A cleaning robot charges by driving onto a dock, whose two sprung pins press up against contacts under its rear. Design that contact: two per robot, 600,000 a year.

Measure from the middle of a window in the chassis, 12.6 wide and 15 long, cut through a plastic wall 2.5 thick. The contact face has to stand 1 below the wall's underside. Inside, 12.5 behind the window's middle, a post with a 1.75 mm hole ends 9.5 above that underside. The ear of an infrared receiver, 1.5 thick, is fixed on the same post, on top of your part.

The pin presses with about 2 N and carries 1.2 A at 20 V. It slides in from the rear each time. A supply wire is soldered on inside. Expect dust and splashes from mopping.

One bent strip can be contact, riser and fixing foot together. Brass carries the current, takes solder and forms well. It is blanked and bent on a multi-slide, and nickel plating keeps the contact face clean in damp air.

The strip is 12 wide and 0.4 thick, so it passes the window with 0.3 at each side. Its flat face is 12.8 long between the bends and lies 1 below the wall. At the front it turns up in a lip that stays inside the window, so no sharp edge faces down. At the rear it rises 10.5 to a flange on the post, with a 2.6 mm hole for the screw that also holds the receiver.

The pin's 2 N acts 12.5 from the screw: 25 N·mm. Across the hole the section modulus is 9.4 × 0.4² / 6 = 0.25 mm³, which gives 100 MPa. The current of 1.2 A is light for 4.8 mm² of brass.

The model, in CadQuery:

```python
"""Charging pad. Its contact face lies on z = 0, 1 below the wall's underside; its front is at y = 0, 7.2 ahead of the window's middle."""

import cadquery as cq

SMALL_CLEAR = 2.6
RECESS_ROOF = 18
PAD_W, PAD_Y, PAD_T, PAD_R, PAD_SEAT, PAD_SCREW_Y = 12, (138.3, 152.7), 0.4, 0.4, 27.5, 158

PAD_LIP, PAD_FLANGE, PAD_LOW = 2.2, 8.5, RECESS_ROOF - 1

outer_r = PAD_R + PAD_T
depth = PAD_Y[1] - PAD_Y[0]
seat = PAD_SEAT - PAD_LOW  # underside of the flange
lip_top = outer_r + PAD_LIP
flange_end = depth + PAD_R + PAD_FLANGE

# The edge view of the strip in (y, z): lip, contact face, riser, flange
contact = (
    cq.Workplane("YZ")
    .moveTo(0, lip_top)
    .lineTo(0, outer_r)
    .tangentArcPoint((outer_r, -outer_r))
    .lineTo(depth - outer_r, 0)
    .tangentArcPoint((outer_r, outer_r))
    .lineTo(depth, seat - PAD_R)
    .tangentArcPoint((PAD_R, PAD_R))
    .lineTo(flange_end, seat)
    .lineTo(flange_end, seat + PAD_T)
    .lineTo(depth + PAD_R, seat + PAD_T)
    .tangentArcPoint((-outer_r, -outer_r))
    .lineTo(depth - PAD_T, outer_r)
    .tangentArcPoint((-PAD_R, -PAD_R))
    .lineTo(outer_r, PAD_T)
    .tangentArcPoint((-PAD_R, PAD_R))
    .lineTo(PAD_T, lip_top)
    .close()
    .extrude(PAD_W / 2, both=True)
)

# Screw hole through the flange
screw_hole = (
    cq.Workplane("XY", origin=(0, PAD_SCREW_Y - PAD_Y[0], 5))
    .circle(SMALL_CLEAR / 2)
    .extrude(10)
)

result = contact.cut(screw_hole)
```
